- Joins the front and rear legs at each end of a loading table's frame, and carries the edge of the table top.
- Datum: the line through the middle of the two legs.
- The legs are square tube, 60 mm on a side, with 320 mm between them. Their tops and the table's long rails end at the same height.
- The top's folded edge stands on the tie, 18 to 20 mm outboard of the datum, and is welded there.
- Load: a person leaning on the table's edge, 1 kN at the middle.
- Grinding dust and loose parts dropped on the table.
- For 60 tables, 120 ties a year.

Strength does not size this piece. A load of 1 kN in the middle of 320 mm gives 80 N m, and square tube of 60 × 60 × 4 has a section modulus of 14.5 cm³, so the stress is under 6 MPa.

The neighbours decide instead. A tie as wide as the legs closes flush on both faces, and its weld runs round all four sides, which keeps the frame square. Its top is flat to 22 mm outboard, so the table top's edge at 20 mm has metal under it. A tube 40 mm wide with the same wall is flat only to 12 mm, and would leave that edge over its rounded corner.

It is S235 tube from the same bar as the legs, sawn square at both ends to 320 mm. It has no holes, and is powder coated with the finished frame.

CAD program (build123d, mm):

```python
"""Table tie."""

import math
from build123d import *

TABLE_FRAME = (660, 440)
TABLE_TUBE = (60, 60, 4)
CUT = Mode.SUBTRACT
HERE = (Location(),)
EAST = (1, 0, 0)
BACK = (0, 1, 0)


def facing(origin, z, x=None):
    """A place at origin whose z axis points along z."""
    return Location(Plane(origin, x_dir=x or (BACK if abs(z[0]) > 0.5 else EAST), z_dir=z))


def both(half, middle=0):
    return (middle - half, middle + half)


def rounded_path(points, closed=False):
    """Lines through points (x, y); a third number rounds the corner."""
    corners = [Vector(p[0], p[1]) for p in points]
    edges, ends = [], []
    for k, (corner, p) in enumerate(zip(corners, points)):
        if len(p) > 2 and p[2]:
            a, b = ((other - corner).normalized() for other in (corners[k - 1], corners[(k + 1) % len(corners)]))
            half = math.radians(a.get_angle(b)) / 2
            start, end = (corner + way * (p[2] / math.tan(half)) for way in (a, b))
            edges.append(Edge.make_three_point_arc(start, corner + (a + b).normalized() * (p[2] / math.sin(half) - p[2]), end))
            ends.append((start, end))
        else:
            ends.append((corner, corner))
    pairs = zip(ends, ends[1:] + ends[:1] if closed else ends[1:])
    return edges + [Edge.make_line(a[1], b[0]) for a, b in pairs if (a[1] - b[0]).length > 1e-6]


def outline(*points):
    return Face(Wire(rounded_path(points, closed=True)))


def window(x0, x1, y0, y1, r=0):
    return outline((x0, y0, r), (x1, y0, r), (x1, y1, r), (x0, y1, r))


def slab(face, z0, z1, at=HERE, mode=Mode.ADD):
    """Extrudes a face from z0 to z1."""
    for place in at:
        extrude(face.moved(place * Pos(0, 0, z0)), z1 - z0, dir=Plane(place).z_dir, mode=mode)


ALONG_X = (facing((0, 0, 0), EAST, BACK),)  # sketches in (y, z)


def box_tube(size, length, mitres=(0, 0)):
    """Tube (w along y, h along z, wall) from x = 0; a mitre of 1 is long on the -y side."""
    w, h, wall = size
    slab(window(*both(w / 2), *both(h / 2), 2 * wall), 0, length, ALONG_X)
    slab(window(*both(w / 2 - wall), *both(h / 2 - wall), wall), 0, length, ALONG_X, CUT)
    for end, way, mitre in zip((0, length), (1, -1), mitres):
        if mitre:
            slab(outline((end, -w / 2), (end + way * w, w / 2), (end, w / 2)), -h, h, mode=CUT)


LEG_Y = (TABLE_FRAME[1] - TABLE_TUBE[0]) / 2
size = TABLE_TUBE
length = 2 * LEG_Y - TABLE_TUBE[0]
mitres = (0, 0)

with BuildPart() as tube:
    box_tube(size, length, mitres)

result = tube.part
```
